- A saw frame tilts 45 degrees one way and 30 the other. This fixed plate gives its pinion teeth to climb, its index pin holes to drop into, and its pointer degrees to read.
- All positions are from the tilt axis, seen from outside.
- Mounting: flat on an end panel, M5 screws at 129 across, 95 down and 106 across, 32 down, both sides.
- Pinion: 14 teeth, module 1.5, profile shift 0.3, centre at radius 118.5, travelling 37.5 degrees either side of straight down. Tooth load up to 290 N.
- Two 14 mm spacers pass through at the same radius, up to 52.5 degrees each side.
- Index pin: 4 mm, radius 140, 11.5 degrees left of straight down at zero tilt; stops at 0, 22.5, 30, 45 (further left) and −30.
- Pointer tip: radius 155, 5 degrees right at zero.
- Clamp pads, 12 mm, slide on the face at radii 102.5 and 140.
- Room: 140 each side, 183 down to the bench, table brackets to 12 below the axis.
- Dusty shop; 4,000 a year.

One 3 mm plate of S235 does all three jobs, so teeth, holes and ticks keep their places to each other. It is zinc plated, because paint would wear under the pads.

An arc slot from radius 105.5 to the tooth tips at 127.95 lets the pinion and spacers through. The teeth stand on its outer edge. With 290 N on one tooth, 3.4 mm high and 3.7 mm thick at the root, bending is about 290 × 3.4 × 6/(3 × 3.7²) = 144 MPa.

A stamping tool would not pay at 4,000 a year. The laser cuts the outline and leaves stock on the teeth, which are then milled with 0.15 mm of backlash. The five index holes are drilled 4.1 mm in a jig.

Ticks are engraved 0.3 mm deep at every degree, longer at 5 and 15. They start at radius 155, outside the pads' path.

CAD program (FreeCAD, mm):

```python
"""Scale."""

import math
import FreeCAD as App
import Part
from FreeCAD import Vector

THROAT_R = 98.5
TILT = (-30, 45)
MODULE = 1.5
SCALE_TEETH = 172
SHIFT = 0.3
BACKLASH = 0.15
SCALE_T, SCALE_R, SCALE_SLOT_R, SCALE_SLOT_END, SCALE_GAPS = 3, 174, 105.5, 60, 55
SCALE_SCREWS = [Vector(s * y, z, 0) for y, z in ((129, -95), (106, -32)) for s in (1, -1)]
TICK_R, TICK_W, TICK_DEPTH = 155, 0.4, 0.3
STOPS, INDEX_R, INDEX_ANGLE, INDEX_HOLE_D = (TILT[0], 0, 22.5, 30, TILT[1]), 140, 11.5, 4.1  # the tilts at which the index pin drops into a hole of this plate
POINTER_ANGLE = -5


def polar(radius, angle):
    return Vector(radius * math.cos(math.radians(angle)), radius * math.sin(math.radians(angle)), 0)


def below(radius, angle):
    return polar(radius, angle - 90)


GAP_ANGLES = [(k - SCALE_GAPS // 2) * 360 / SCALE_TEETH for k in range(SCALE_GAPS)]
TICKS = [(-POINTER_ANGLE - tilt, 3 if tilt % 5 else 5 if tilt % 15 else 8) for tilt in range(TILT[0], TILT[1] + 1)]
INDEX_HOLES = [below(INDEX_R, -INDEX_ANGLE - tilt) for tilt in STOPS]


def mirrored(half):
    """The corners of a shape that is alike left and right."""
    return half + [(-x, y) for x, y in reversed(half)]


def turned(body, angle):
    """The body's shape, turned about the tilt axis."""
    return body.rotated(Vector(0, 0, 0), Vector(0, 0, 1), angle)


def plate(corners):
    points = [Vector(x, y, 0) for x, y in corners]
    return Part.Face(Part.makePolygon(points + points[:1])).extrude(Vector(0, 0, SCALE_T))


def upright_edges(body, y):
    """The edges along Z that stand at the given y."""
    return [
        edge
        for edge in body.Edges
        if edge.BoundBox.ZLength > SCALE_T / 2 and all(abs(vertex.Y - y) < 1e-4 for vertex in edge.Vertexes)
    ]


def arc_slot(inner_r, outer_r, half_angle):
    middle_r, end_r = (inner_r + outer_r) / 2, (outer_r - inner_r) / 2
    right = below(middle_r, half_angle) + below(end_r, half_angle + 90)
    left = below(middle_r, -half_angle) + below(end_r, -half_angle - 90)
    arcs = [
        Part.Arc(below(inner_r, -half_angle), below(inner_r, 0), below(inner_r, half_angle)),
        Part.Arc(below(inner_r, half_angle), right, below(outer_r, half_angle)),
        Part.Arc(below(outer_r, half_angle), below(outer_r, 0), below(outer_r, -half_angle)),
        Part.Arc(below(outer_r, -half_angle), left, below(inner_r, -half_angle)),
    ]
    return Part.Face(Part.Wire([arc.toShape() for arc in arcs])).extrude(Vector(0, 0, SCALE_T))


def tooth_gap():
    """One gap of the scale's inner teeth, straight below the tilt axis."""
    pitch_r, slope = MODULE * SCALE_TEETH / 2, math.tan(math.radians(20))
    half = MODULE * (math.pi / 4 + SHIFT * slope) + BACKLASH / 2
    root = MODULE * (1.25 + SHIFT)
    corners = mirrored([(half - root * slope, -pitch_r - root), (half + MODULE * slope, MODULE - pitch_r)])
    body = plate(corners)
    return body.makeFillet(0.77, upright_edges(body, -pitch_r - root))


def tick(length):
    corner = Vector(-TICK_W / 2, -TICK_R - length, SCALE_T - TICK_DEPTH)
    return Part.makeBox(TICK_W, length, TICK_DEPTH, corner)


tips = MODULE * (SCALE_TEETH / 2 - 1 + SHIFT)
outline = plate(mirrored([(140, -180), (140, -96), (129, -66), (127, -20)]))
outline = outline.makeFillet(40, upright_edges(outline, -66))
outline = outline.makeFillet(4, upright_edges(outline, -20))
gap = tooth_gap()
gaps = [turned(gap, angle) for angle in GAP_ANGLES]
ticks = [turned(tick(length), angle) for angle, length in TICKS]
holes = [Part.makeCylinder(5.5 / 2, SCALE_T, point) for point in SCALE_SCREWS]
holes += [Part.makeCylinder(INDEX_HOLE_D / 2, SCALE_T, point) for point in INDEX_HOLES]

result = Part.makeCylinder(SCALE_R, SCALE_T).cut(Part.makeCylinder(THROAT_R, SCALE_T))
result = result.common(outline)
result = result.cut(arc_slot(SCALE_SLOT_R, tips, SCALE_SLOT_END))
result = result.cut(gaps)
result = result.cut(holes)
result = result.cut(ticks)
Part.show(result)
```
